Each manipulator has two of these main guide rods, so 600 a year. The rod joins two end caps whose inner faces must be held 124 mm apart. The caps are bored 6 mm, give 10 mm of depth, and have an M3 set screw halfway along it. A block slides on the rod in two bushes of 10 mm bore, one at each end of its 41 mm length. At full reach, 80 mm of rod stands out of the block, and the centre of a 5 N tool hangs 120 mm from the nearer bush; it may sag 0.04 mm at most. Users also read the position in millimetres off the rod, between 3 and 103 mm from the cap at the knob end. Saline splashes are normal.

Sag sets both diameter and metal. Ground 420 stainless at 9.97 mm, borne at the outer ends of the two bushes, gives 5 x 120² x (120 + 41) / (3 x 200,000 x 485) = 0.0398 mm, only just within the limit. Aluminium of the same size would sag about three times as much. Saline that dries on 420 pits it, so the rods must be hardened and passivated, and users must wipe splashes off after each session. The 0.03 mm under the bush size is running clearance. The tool's weight also tips the rod through it, by up to 0.03 x 120 / 41 = 0.09 mm at the tool. With the bending, the tool sinks by up to 0.13 mm, so the 0.04 mm is missed. A spring plunger with a plastic nose, which the model still lacks, must be added to the block, to press the rod down just before the farther bush, 28 mm from the outer end of the nearer one. It takes 5 x 120 / 28 = 21 N there to hold the rod down in both bushes, so a 30 N plunger stops the tipping and leaves only the bending. Without it the tip is steady, but the tool's height must be zeroed at the reach where it will work.

The ends are turned down to 5.97 mm for 10 mm, and the shoulders hold the caps 124 mm apart without a gauge. A small undercut at each shoulder lets the cap seat flat. It has a radius of 0.5 mm, goes down to 5 mm across and runs 0.1 mm into the shoulder's face. At 5.6 mm across and beside the face, it would start 0.11 mm from the shoulder and leave a sharp corner that no lathe tool can cut clean. At 5 mm but without the 0.1 mm, it would only just touch the face. The cap bears on the ring that is left, from 6.6 to 9.97 mm across.

A groove 3.2 mm wide and 5 mm across its floor lies under each set screw. The screw's burr stays below the surface, so the cap still comes off. The scale is 101 engraved lines, 1 mm apart, along one side. They are all alike, so without figures a position can't be read except by counting. Every tenth line therefore has a figure beside it, 1.5 mm high, from 0 at the knob end to 100. The figures run along the rod, because 100 is about 3 mm long and would reach too far round the rod if it stood across.

The model, in CadQuery:

```python
"""Main guide rod. z = 0 is the inner face of the cap at the knob end; the scale and the other cap lie below it."""

import cadquery as cq

PLAY = 0.03
TICK = 0.15  # depth of a scale line and of its figure
FIGURE_H, FIGURE_W, FIGURE_PITCH, STROKE = 1.5, 0.9, 1.2, 0.2
FIGURE_TURN = 26  # degrees round the rod from the lines, to clear their ends
# Each figure from 0 to 9: the heights of its level strokes, then its upright strokes as (side, from, to)
FIGURES = (
    ((-1, 1), ((-1, -1, 1), (1, -1, 1))),
    ((), ((0, -1, 1),)),
    ((-1, 0, 1), ((-1, -1, 0), (1, 0, 1))),
    ((-1, 0, 1), ((1, -1, 1),)),
    ((0,), ((-1, 0, 1), (1, -1, 1))),
    ((-1, 0, 1), ((-1, 0, 1), (1, -1, 0))),
    ((-1, 0, 1), ((-1, -1, 1), (1, -1, 0))),
    ((1,), ((1, -1, 1),)),
    ((-1, 0, 1), ((-1, -1, 1), (1, -1, 1))),
    ((-1, 0, 1), ((-1, 0, 1), (1, -1, 1))),
)
COLLAR_T = 2
FLANGE_T = 1
CAP_T = 10
SPAN = 124
THICK_D = 10
SPIGOT_D = 6
ROD_GROOVE_D, ROD_GROOVE_W = 5, 3.2  # for the set screws in the caps
UNDERCUT_D, UNDERCUT_R = 5, 0.5  # at the thick rod's shoulders
UNDERCUT_IN = 0.1  # how far the undercut runs into the shoulder's face, to clear the corner
BLOCK = 41
BLOCK_END = 20  # the scale is read up to this far inside the block
TRAVEL = SPAN - BLOCK - COLLAR_T - FLANGE_T


def engrave(body, heights, y, length, depth=TICK):
    """Vee grooves along x, at each height on the side of the body that faces +y."""
    cuts = cq.Workplane("YZ")
    for z in heights:
        cuts = (
            cuts.moveTo(y - depth, z)
            .lineTo(y + depth, z + 2 * depth)
            .lineTo(y + depth, z - 2 * depth)
            .close()
        )
    return body.cut(cuts.extrude(length / 2, both=True))


def number(body, heights, radius, depth=TICK):
    """Figures 0, 10, 20 and so on beside the lines at these heights. They read away from the knob end."""
    across, up = (FIGURE_W - STROKE) / 2, (FIGURE_H - STROKE) / 2
    plane = cq.Plane((0, radius - depth, 0), (0, 0, -1), (0, 1, 0))
    levels, uprights = cq.Workplane(plane), cq.Workplane(plane)
    for k, z in enumerate(heights):
        text = str(10 * k)
        for place, figure in enumerate(text):
            x = -z + (place - (len(text) - 1) / 2) * FIGURE_PITCH
            level_strokes, upright_strokes = FIGURES[int(figure)]
            for level in level_strokes:
                levels = levels.moveTo(x, level * up).rect(FIGURE_W, STROKE)
            for side, low, high in upright_strokes:
                uprights = uprights.moveTo(x + side * across, (low + high) / 2 * up).rect(
                    STROKE, (high - low) * up + STROKE
                )
    for cuts in (levels, uprights):  # in turn, because they cross
        body = body.cut(cuts.extrude(2 * depth).rotate((0, 0, 0), (0, 0, 1), -FIGURE_TURN))
    return body


THREAD_Z = -FLANGE_T - COLLAR_T
ROD_TICKS = range(THREAD_Z, THREAD_Z - TRAVEL - BLOCK_END - 1, -1)
ROD_GROOVES = (-SPAN - CAP_T / 2, CAP_T / 2)
UNDERCUTS = (-SPAN - UNDERCUT_R + UNDERCUT_IN, UNDERCUT_R - UNDERCUT_IN)

spigots = (
    cq.Workplane("XY", origin=(0, 0, -SPAN - CAP_T))
    .circle((SPIGOT_D - PLAY) / 2)
    .extrude(SPAN + 2 * CAP_T)
    .faces("<Z or >Z")
    .chamfer(0.3)
)
thick = cq.Workplane("XY", origin=(0, 0, -SPAN)).circle((THICK_D - PLAY) / 2).extrude(SPAN)

grooves = (
    cq.Workplane("XZ")
    .pushPoints([(ROD_GROOVE_D / 2 + 0.5, z) for z in ROD_GROOVES])
    .rect(1, ROD_GROOVE_W)
    .revolve(360, (0, 0, 0), (0, 1, 0))
)
undercuts = (
    cq.Workplane("XZ")
    .pushPoints([(UNDERCUT_D / 2 + UNDERCUT_R, z) for z in UNDERCUTS])
    .circle(UNDERCUT_R)
    .revolve(360, (0, 0, 0), (0, 1, 0))
)

rod = spigots.union(thick).cut(grooves).cut(undercuts)
lined = engrave(rod, ROD_TICKS, (THICK_D - PLAY) / 2, 4)
result = number(lined, ROD_TICKS[::10], (THICK_D - PLAY) / 2)
```
